Rear half of a desk robot's body shell; 640 g robot, indoors, 100 a year. Datum: desk below the neck axis; y backward, z up; mm.
- Chest half: meets at y = 0; screws at (x ±30, z 149) and (±36, 96); 3 mm pins at (±43, 104).
- Servo frame: rests at y 11.5; screws at (x ±16, z 147.5) and (±24, 101); 3 mm pins at (±35.5, 130).
- Neck: 50 mm flange, 2.4 thick, on a 1.5 mm washer whose underside is at z 156.3; 44 mm hub above. Its rear lug (radius 28, 14° wide) must stop at ±70° against 0.49 N m. The robot is lifted by this neck.
- Shoulder rings: 42 mm, seated at x ±43, z 130, with dovetails inward.
- Thigh posts: 14 × 10, at x ±26, up to z 86; screws at z 79. The thighs bear on faces through (±29.3, −1, 69) that look outward, 40° down and 15° forward.
- Power board: 60 × 36, holes 52 × 28, back at y 30, centre z 124.
- M12 supply socket; stop switch, cut-out 13.5 × 8.5, pressed with 5 N. Front foot pads at y −38: no tipping.

The switch decides the back's most visible feature. Pressed level at z 90, 5 N gives 450 N mm, against 6.3 N × 38 mm = 239, and the robot tips. I set it on a sill that looks up at 45°, so the press passes 15 mm from the front foot pads and gives only 75 N mm.

The shell is PLA, printed lying on its parting face, so the 1.6 mm skin needs no support outside. Screw bosses are drawn out into ribs that run to the wall.

Half of the neck's groove is cut into a thick deck at the top, with a 2.4 mm lip over the flange that holds it when the robot is lifted. A wider bay lets the lug swing, and its ends are the stops: 0.49 N m at about 27 mm is 18 N.

Half-round seats take the shoulder rings and their dovetails, which the chest then traps. The shell and hip screws enter from behind through sunk wells, whose sharp lips are broken.

CAD program (build123d, mm):

```python
"""Torso back."""

import math
from bisect import bisect
from functools import cache
from itertools import accumulate
from build123d import *

WALL = 2.4  # seats, sockets and decks that bear load
THIN_WALL = 2.0  # floors and panels
SKIN = 1.6  # shells: three beads
FIT = 0.2  # a side, where pieces are pushed or glued together
RUN = 0.3  # a side, where a piece lies free in a pocket
LEAD_IN = 0.5
GROOVE = (1.4, 0.7)
SOFT_GROOVE = (1.6, 0.5)
LINE_R = 2.5
FAR = 100  # reaches out of any shell
NECK_RANGE = 60  # each way from straight ahead
SHOULDER_Z = 130
TORSO_ROWS = [(45.5, 6, 4, 4, 2, 2), (47.5, 17, 11.5, 13, 2, 2.3), (55, 31, 22.5, 27, 2.1, 2.8), (65, 39.5, 30.5, 34.5, 2.2, 3.1), (77, 43, 34.5, 37, 2.3, 3),
              (89, 44.5, 38.5, 39, 2.4, 2.7), (99, 46.5, 42.5, 41.5, 2.4, 2.5), (109, 49, 46, 43.5, 2.4, 2.4), (120, 50, 47.5, 44.5, 2.4, 2.4), (130, 50, 47.3, 44.5, 2.4, 2.45),
              (140, 48.8, 44.6, 43.3, 2.25, 2.5), (150, 45.2, 38.7, 40.3, 2.1, 2.55), (157, 39.3, 31.8, 35.5, 2.05, 2.5), (163, 30, 25, 28, 2, 2.3)]
TORSO_TOP = TORSO_ROWS[-1][0]
NECKLINE = [[(0, 159), (29, 157.6), (34.5, 154.5), (37.5, 143.5), (35.5, 142.5)], [(0, 154.5), (19.5, 154.3), (22.5, 152), (25, 144.5)]]  # x, z of one half
HIP_LINE, HIP_LINE_TURN = [(-7.8, 77.4), (-4.5, 80.4), (6.5, 86.8), (18.5, 90), (32, 91), (38, 90.5)], 45  # carries the chest half's belt line on round the hip, seen from that angle
SHOULDER_LINE_R = 25.5
FLANK_LINE = [(-32, 137), (-32, 122), (-25.5, 110), (-12, 102), (12, 102), (25.5, 110), (31, 122), (30, 137)]  # y, z
RING_D = 42
RING_SEAT = 43
HIP = Pos(29.3, -1, 69) * Rot(Z=-15) * Rot(Y=130)  # the torso's hip face, z toward the thigh, x down the slope
SHELL_SCREW = (2.9, 9.5)
BOARD_SCREW = (2.2, 6.5)
GRIP = 3  # under the head of a shell screw
BOSS_D, WELL_D, SMALL_BOSS_D = 7, 9.2, 6  # round a pilot hole, round a sunk head, under a board
DOWEL_D, DOWEL_L = 3, 10  # ISO 2338
PCB = 1.6
SERVO_BOSS_H = 4
SPLINE_H = 3
GEARED_UP = 6.8
GEARED_SPLINE_TOP = GEARED_UP + SERVO_BOSS_H + SPLINE_H
NECK_SERVO_Z = 143
NECK_HUB_D, NECK_FLANGE_D, NECK_FLANGE_T, NECK_DECK = 44, 50, 2.4, 9.5
WASHER_BORE, WASHER_T = 38, 1.5
NECK_PLAY, NECK_LIFT = 0.5, 0.4  # round the hub and its flange; over the flange, in the torso's groove
NECK_GROOVE = WASHER_T + NECK_FLANGE_T + NECK_LIFT
NECK_FACE = NECK_SERVO_Z + GEARED_SPLINE_TOP + 1
NECK_STOP, NECK_LUG_R, NECK_LUG_ARC = NECK_RANGE + 10, 28, 14  # the stops lie 10 degrees beyond the range, just over half a tooth of the neck servo's 21-tooth spline
RING_NECK_D, RING_BARB, RING_TAIL = 33, 1.2, 3.2  # the ring's dovetail, which the torso's halves close round: neck, flare, length
FRAME_BACK = 11.5
FRAME_EARS = [(16, 147.5), (24, 101)]
FRAME_DOWEL, FRAME_DOWEL_SINK, FRAME_LUG = (35.5, SHOULDER_Z), 3.5, (7, 5.2)  # x, z; depth in the frame; diameter and thickness of its lug
POST_X, POST_SIZE, POST_TOP, POST_SCREW_Z = 26, (14, 10), 86, 79
TORSO_BOSSES, TORSO_DOWELS = [(30, 149), (36, 96)], [(43, 104)]  # x, z
TORSO_WEBS, DOWEL_WEBS, FRAME_WEBS, HIP_WEB, WEB_L = (40, 0), (-45,), (90, -23), -25, 30  # ribs from the bosses to the wall: degrees up from level; length
LIP_BREAK = (2.6, 0.9)  # width and depth
PANEL_T, PANEL_R = 2, 3
INLET_AT, INLET_WELL_D = (29, 68), 18  # y, z
SWITCH_AT, SWITCH_LEAN, SWITCH_SILL = (31, 90), 45, (22, 8)  # y, z; the sill looks up, so that a finger presses the robot onto its feet; its width, and its depth behind the switch
INLET_D = 12
INLET_FLATS = 11
SWITCH_CUT = (13.5, 8.5)
POWER_HOLE_PITCH = (52, 28)
POWER_BOARD_Y, POWER_BOARD_Z = 30, 124
LOW = (Align.CENTER, Align.CENTER, Align.MIN)
HIGH = (Align.CENTER, Align.CENTER, Align.MAX)
FORWARD = Rot(X=90)
BACKWARD = Rot(X=-90)
OUTWARD = Plane((0, 0, 0), (0, 0, 1), (1, 0, 0)).location  # z along +x, x up
UP = (0, 0, 1)
BEHIND = (0, 1, 0)
FRONT, BACK = -1, 1


def other_side(place):
    """The same place on the robot's right, for a mirrored piece or one that is symmetric about its own XZ plane."""
    plane = Plane(place)
    return Plane(*(Vector(-v.X, v.Y, v.Z) for v in (plane.origin, plane.x_dir, plane.z_dir))).location


def pair(place):
    return [place, other_side(place)]


def both_sides(points):
    return [(side * x, z) for x, z in points for side in (1, -1)]


def corners(pitch, z=0.0):
    return [Pos(x, y, z) for x, y in both_sides([(pitch[0] / 2, pitch[1] / 2), (pitch[0] / 2, -pitch[1] / 2)])]


SHOULDER_RINGS = pair(Pos(RING_SEAT, 0, SHOULDER_Z) * OUTWARD)
HIPS = pair(HIP)
POWER_BOARD = Pos(0, POWER_BOARD_Y, POWER_BOARD_Z) * FORWARD
INLET, SWITCH = Pos(0, *INLET_AT) * BACKWARD, Pos(0, *SWITCH_AT) * Rot(X=-SWITCH_LEAN)
TORSO_SCREWS = [Pos(x, GRIP, z) * BACKWARD for x, z in both_sides(TORSO_BOSSES)]
HIP_SCREWS = [Pos(x, POST_SIZE[1] / 2 + GRIP, z) * BACKWARD for x, z in both_sides([(POST_X, POST_SCREW_Z)])]
FRAME_SCREWS = [Pos(x, FRAME_BACK - GRIP, z) * FORWARD for x, z in both_sides(FRAME_EARS)]
FRAME_DOWELS = [Pos(x, FRAME_BACK, z) for x, z in both_sides([FRAME_DOWEL])]
POWER_SCREWS = [POWER_BOARD * p for p in corners(POWER_HOLE_PITCH, PCB)]


def whole_line(half):
    """A panel line that starts on the centre line, with its mirror image."""
    return [(-x, z) for x, z in half[:0:-1]] + half[1:]


def oval(x0, x1, y0, y1, front=2.0, back=None):
    """A closed curve in that box; its fullness is 2 for an ellipse and grows toward a square."""
    points = []
    for k in range(24):
        s, c = math.sin(k * math.pi / 12), math.cos(k * math.pi / 12)
        n = back if back and c > 0 else front
        r = (abs(s) ** n + abs(c) ** n) ** (-1 / n)
        points.append(Vector((x0 + x1) / 2 - (x1 - x0) / 2 * r * s, (y0 + y1) / 2 + (y1 - y0) / 2 * r * c))
    start = Vector(points[1].X - points[0].X, 0)
    return Wire([Edge.make_spline([*points, points[0]], [start, start], parameters=list(range(25)), scale=False)])


def flowing(rows, count=300):
    """Close rows on curves that pass through the given ones and never overshoot them."""
    steps = [math.hypot(b[0] - a[0], max(abs(v - u) for u, v in zip(a[1:5], b[1:5]))) for a, b in zip(rows, rows[1:])]
    rates = [[(v - u) / h for u, v in zip(a, b)] for a, b, h in zip(rows, rows[1:], steps)]
    slopes = [rates[0], *([2 * p * q / (p + q) if p * q > 0 else 0 for p, q in zip(a, b)] for a, b in zip(rates, rates[1:])), rates[-1]]
    run, out = [0, *accumulate(steps)], []
    for i in range(count + 1):
        k = min(bisect(run, i * run[-1] / count), len(steps)) - 1
        t, h = (i * run[-1] / count - run[k]) / steps[k], steps[k]
        out.append([(1 + 2 * t) * (1 - t) ** 2 * a + t * (1 - t) ** 2 * h * p + t * t * (3 - 2 * t) * b + t * t * (t - 1) * h * q for a, b, p, q in zip(rows[k], rows[k + 1], slopes[k], slopes[k + 1])])
    return out


def body(rows, wall=0.0, span=(-math.inf, math.inf), at=Plane.XY, sections=16):
    """A smooth solid through rows (z, x0, x1, y0, y1, fullness); with wall, the room inside it between the heights of span."""
    fine, kept = flowing(rows), []
    for k, row in enumerate(fine):
        a, b = fine[max(k - 8, 0)], fine[min(k + 8, len(fine) - 1)]
        row = [row[0], *(row[i] + (wall if i % 2 else -wall) * math.hypot(1, (b[i] - a[i]) / (b[0] - a[0])) for i in range(1, 5)), *row[5:]]
        if span[0] <= row[0] <= span[1] and min(row[2] - row[1], row[4] - row[3]) > 4:
            kept.append(row)
    picked = [kept[round(i * (len(kept) - 1) / (sections - 1))] for i in range(sections)]
    return Solid.make_loft([at.offset(row[0]) * oval(*row[1:]) for row in picked])


def rounded_line(points, radius, closed=False):
    """Straight lines through the points, each corner rounded as far as its sides allow."""
    points, edges = [Vector(p) for p in points], []
    corners = list(zip([points[-1], *points], points, [*points[1:], points[0]]))
    arcs = []
    for a, b, c in corners if closed else corners[1:-1]:
        u, v = (a - b).normalized(), (c - b).normalized()
        half = math.radians(u.get_angle(v)) / 2
        cut = min(radius / math.tan(half), 0.45 * (a - b).length, 0.45 * (c - b).length)
        arcs.append((b + u * cut, b + (u + v).normalized() * cut * (1 - math.sin(half)) / math.cos(half), b + v * cut))
    last = arcs[-1][2] if closed else points[0]
    for arc in arcs:
        edges += [Edge.make_line(last, arc[0]), Edge.make_three_point_arc(*arc)]
        last = arc[2]
    return Wire(edges if closed else [*edges, Edge.make_line(last, points[-1])])


def groove(skin, plane, line, size=GROOVE):
    """What a panel line takes away: a blunt V, square to the skin where the line falls on it along the plane's normal."""
    count = max(8, round(line.length / 1.5))
    rays = [Axis(plane.from_local_coords(line @ (k / count)), plane.z_dir) for k in range(count + 1)]
    hits = [max(found, key=lambda hit: hit[0].dot(plane.z_dir)) for found in map(skin.find_intersection_points, rays) if found]
    sections = []
    for k, (at, out) in enumerate(hits):
        across = out.cross(hits[min(k + 1, len(hits) - 1)][0] - hits[max(k - 1, 0)][0]).normalized()
        sections.append([at + across * u * size[0] / 2 + out * v * size[1] for u, v in ((-0.5, -1), (0.5, -1), (1.25, 0.5), (-1.25, 0.5))])
    run = [0, *accumulate((b[0] - a[0]).length for a, b in zip(hits, hits[1:]))]
    rails = [Edge.make_spline(list(points), parameters=run) for points in zip(*sections)]
    walls = [Face.make_surface_from_curves(a, b) for a, b in zip(rails, rails[1:] + rails[:1])]
    return Solid(Shell([*walls, *(Face(Wire.make_polygon(end)) for end in (sections[0], sections[-1]))]))


def turned(profile, radius=0.0, corners=()):
    """A solid of revolution about z through points (r, z); the corners listed are rounded."""
    with BuildPart() as solid:
        with BuildSketch(Plane.XZ) as section:
            Polygon(*profile, align=None)
            if corners:
                fillet([section.vertices().sort_by_distance(profile[k])[0] for k in corners], radius)
        revolve()
    return solid.part


@cache
def torso_body(wall=0.0):
    rows = [(z, -a, a, -chest, back, *full) for z, a, chest, back, *full in TORSO_ROWS]
    return body(rows, wall, (rows[0][0] + max(wall, 0), TORSO_TOP), sections=22)


def bore(d, depth, lead=LEAD_IN):
    """A hole down from z = 0, with a lead-in."""
    return turned([(0, 0), (d / 2 + lead, 0), (d / 2, -lead), (d / 2, -depth), (0, -depth)])


def pilot(screw, grip):
    """The hole in which a screw forms its thread; the head bears on z = 0."""
    d, length = screw
    return Pos(Z=-grip) * bore(0.8 * d, length - grip + 1, 0.12 * d)


def well_radius(screw):
    return 0.95 * screw[0] + 2 * FIT


def screw_way(screw, grip, well=0.0):
    """The clearance hole under a screw's head, and the well that the head is sunk in."""
    shank, head = screw[0] / 2 + FIT, well_radius(screw)
    return turned([(0, -grip), (shank, -grip), (shank, 0), *([(head, 0), (head, well), (0, well)] if well else [(0, 0)])])


def sector(radius, arc):
    """A slice of a disc, about +y."""
    with BuildSketch() as piece:
        with BuildLine():
            rim = CenterArc((0, 0), radius, 90 - arc / 2, arc)
            Polyline(rim @ 1, (0, 0), rim @ 0)
        make_face()
    return piece.sketch


def webs(bosses, angles, d):
    """Bosses on both sides of the torso, each drawn out into a rib that meets the wall squarely."""
    with BuildSketch() as ribs:
        for at, angle in zip(bosses, angles):
            SlotCenterPoint(Vector(at) + Vector(WEB_L / 2, 0).rotate(Axis.Z, angle), at, d)
        mirror(about=Plane.YZ)
    return ribs.sketch


def torso_half(side, lines, bosses, lips=()):
    """Half of the torso: the grooved skin less the room, in which the bosses stand, with the seats for neck, shoulders and hips."""
    keep, seat, neck = Keep.TOP if side == FRONT else Keep.BOTTOM, RING_D / 2 + FIT, RING_NECK_D / 2 + FIT
    with BuildPart() as room:
        add(torso_body(SKIN))
        split(bisect_by=Plane.XZ.offset(side), keep=keep)
        split(bisect_by=Plane.XY.offset(TORSO_TOP - NECK_DECK), keep=Keep.BOTTOM)
        for hip in HIPS:
            split(bisect_by=Plane(hip).offset(-THIN_WALL), keep=Keep.BOTTOM)
        with Locations(*[p * Pos(Z=-WALL) for p in SHOULDER_RINGS]):
            Cone(seat + THIN_WALL, seat + THIN_WALL + WELL_D, WELL_D, align=LOW, mode=Mode.SUBTRACT)
        with Locations(*[(x, 0, POST_TOP + LEAD_IN + SKIN) for x in (POST_X, -POST_X)]):  # sockets for the thighs
            Box(POST_SIZE[0] + 2 * (FIT + THIN_WALL), POST_SIZE[1] + 2 * GRIP, FAR, align=HIGH, mode=Mode.SUBTRACT)
        with BuildSketch(Plane.XZ):
            add(webs(TORSO_BOSSES, TORSO_WEBS, WELL_D if side == BACK else BOSS_D))
            add(webs(TORSO_DOWELS, DOWEL_WEBS, BOSS_D))
        extrude(amount=FAR, both=True, mode=Mode.SUBTRACT)
        add(bosses, mode=Mode.SUBTRACT)
    round_shoulder = [Pos(Y=SHOULDER_Z) * Edge.make_circle(r, start_angle=-10 - 90 * side, end_angle=190 - 90 * side) for r in (seat, SHOULDER_LINE_R)]
    flank = [groove(torso_body(), Plane.YZ, line, SOFT_GROOVE) for line in (*round_shoulder, rounded_line(FLANK_LINE, FAR))]
    flank.append(groove(torso_body(), Plane.XZ.rotated((0, 0, HIP_LINE_TURN)), rounded_line(HIP_LINE, FAR), SOFT_GROOVE))
    facing = Plane.XZ if side == FRONT else Plane.XZ.rotated((0, 0, 180))
    grooves = [*flank, *(cut.mirror(Plane.YZ) for cut in flank), *(groove(torso_body(), facing, rounded_line(whole_line(line), LINE_R), SOFT_GROOVE) for line in lines),
               *(groove(torso_body(), facing, lip, LIP_BREAK) for lip in lips)]
    with BuildPart() as half:
        add(torso_body())
        split(bisect_by=Plane.XZ, keep=keep)
        for hip in HIPS:
            split(bisect_by=Plane(hip), keep=Keep.BOTTOM)
        for cut in grooves:
            add(cut, mode=Mode.SUBTRACT)
        add(room.part, mode=Mode.SUBTRACT)
        with Locations((0, 0, NECK_FACE - WASHER_T)):  # groove for the washer and the neck plate's flange, with a lip over it
            Cylinder(NECK_FLANGE_D / 2 + NECK_PLAY, NECK_GROOVE, align=LOW, mode=Mode.SUBTRACT)
            Cylinder(NECK_HUB_D / 2 + NECK_PLAY, FAR, align=LOW, mode=Mode.SUBTRACT)
            Cylinder(WASHER_BORE / 2, NECK_DECK, mode=Mode.SUBTRACT)
        with Locations(*SHOULDER_RINGS):  # seat of a shoulder ring, and the bore that closes round its dovetail
            Cylinder(seat, FAR, align=LOW, mode=Mode.SUBTRACT)
            add(turned([(0, 0), (neck, 0), (neck, RING_BARB - WALL), (neck + RING_BARB, -WALL), (neck + RING_BARB, -RING_TAIL - RUN), (0, -RING_TAIL - RUN)]), mode=Mode.SUBTRACT)
        with Locations(*[(x, -FIT, POST_TOP + LEAD_IN) for x in (POST_X, -POST_X)]):
            Box(*(v + 2 * FIT for v in POST_SIZE), FAR, align=HIGH, mode=Mode.SUBTRACT)
        a, b = (Plane(HIP).intersect(Axis((POST_X + POST_SIZE[0] / 2 + FIT, y, 0), UP)) for y in (-POST_SIZE[1] * 0.6, POST_SIZE[1] * 0.6))
        with Locations(*pair(Plane(a, z_dir=b - a).location)):  # lead-in on the sockets' sharp lip
            Cylinder(2 * LEAD_IN, (b - a).length, align=LOW, mode=Mode.SUBTRACT)
        with Locations(*TORSO_SCREWS):
            add(screw_way(SHELL_SCREW, GRIP, FAR) if side == BACK else pilot(SHELL_SCREW, GRIP), mode=Mode.SUBTRACT)
        with Locations(*[Pos(x, 0, z) * Rot(X=90 * side) for x, z in both_sides(TORSO_DOWELS)]):
            add(bore(DOWEL_D + FIT, DOWEL_L / 2 + FIT), mode=Mode.SUBTRACT)
    return half.part


def notch(grow=0.0):
    """The switch's sill, which runs out through the skin."""
    with BuildSketch() as sill:
        with Locations((0, -SWITCH_SILL[1] - grow)):
            RectangleRounded(SWITCH_SILL[0] + 2 * grow, FAR, PANEL_R + grow, align=(Align.CENTER, Align.MIN))
    return sill.sketch

# the screw wells leave the skin at a slant: their sharp lips are broken
lips = [Pos(at) * Edge.make_circle(well_radius(SHELL_SCREW), start_angle=angle - 70, end_angle=angle + 70) for at, angle in zip([*TORSO_BOSSES, (POST_X, POST_SCREW_Z)], [*TORSO_WEBS, HIP_WEB])]
with BuildPart() as bosses:
    with BuildSketch(Plane.XZ.offset(-FRAME_BACK)):
        add(webs(FRAME_EARS, FRAME_WEBS, BOSS_D))
        add(webs([FRAME_DOWEL], [0], FRAME_LUG[0]))
    with BuildSketch(Plane.XZ.offset(-POST_SIZE[1] / 2)):
        add(webs([(POST_X, POST_SCREW_Z)], [HIP_WEB], WELL_D))
    extrude(amount=FAR, dir=BEHIND)
    with Locations(*[p * Pos(Z=-PCB) for p in POWER_SCREWS]):
        Cylinder(SMALL_BOSS_D / 2, FAR, align=HIGH)
    with Locations(INLET * Pos(Z=-PANEL_T)):
        Cylinder(INLET_WELL_D / 2 + SKIN, FAR, align=LOW)
    with BuildSketch(Plane(SWITCH).offset(-PANEL_T)):
        add(notch(SKIN))
    extrude(amount=FAR)
with BuildPart() as back:
    add(torso_half(BACK, NECKLINE[:1], bosses.part, [*lips, *(lip.mirror(Plane.YZ) for lip in lips)]))
    with BuildSketch(Plane.XY.offset(NECK_FACE - WASHER_T)):  # the neck plate's lug swings in this bay, whose ends are the stops
        add(sector(NECK_LUG_R + NECK_PLAY, 2 * NECK_STOP + NECK_LUG_ARC))
    extrude(amount=NECK_GROOVE, mode=Mode.SUBTRACT)
    with Locations(INLET):  # well for the inlet and notch for the switch
        Cylinder(INLET_WELL_D / 2, FAR, align=LOW, mode=Mode.SUBTRACT)
    with BuildSketch(Plane(SWITCH)):
        add(notch())
    extrude(amount=FAR, mode=Mode.SUBTRACT)
    with BuildSketch(Plane(INLET)):
        Circle(INLET_D / 2 + FIT)
        Rectangle(FAR, INLET_FLATS + 2 * FIT, mode=Mode.INTERSECT)
    extrude(amount=-PANEL_T, mode=Mode.SUBTRACT)
    with BuildSketch(Plane(SWITCH)):
        Rectangle(SWITCH_CUT[0] + FIT, SWITCH_CUT[1] + FIT)
    extrude(amount=-PANEL_T, mode=Mode.SUBTRACT)
    with Locations(*FRAME_SCREWS):
        add(pilot(SHELL_SCREW, GRIP), mode=Mode.SUBTRACT)
    with Locations(*[p * FORWARD for p in FRAME_DOWELS]):
        add(bore(DOWEL_D + FIT, DOWEL_L - FRAME_DOWEL_SINK + FIT), mode=Mode.SUBTRACT)
    with Locations(*POWER_SCREWS):
        add(pilot(BOARD_SCREW, PCB), mode=Mode.SUBTRACT)
    with Locations(*HIP_SCREWS):
        add(screw_way(SHELL_SCREW, GRIP, FAR), mode=Mode.SUBTRACT)

result = back.part
```
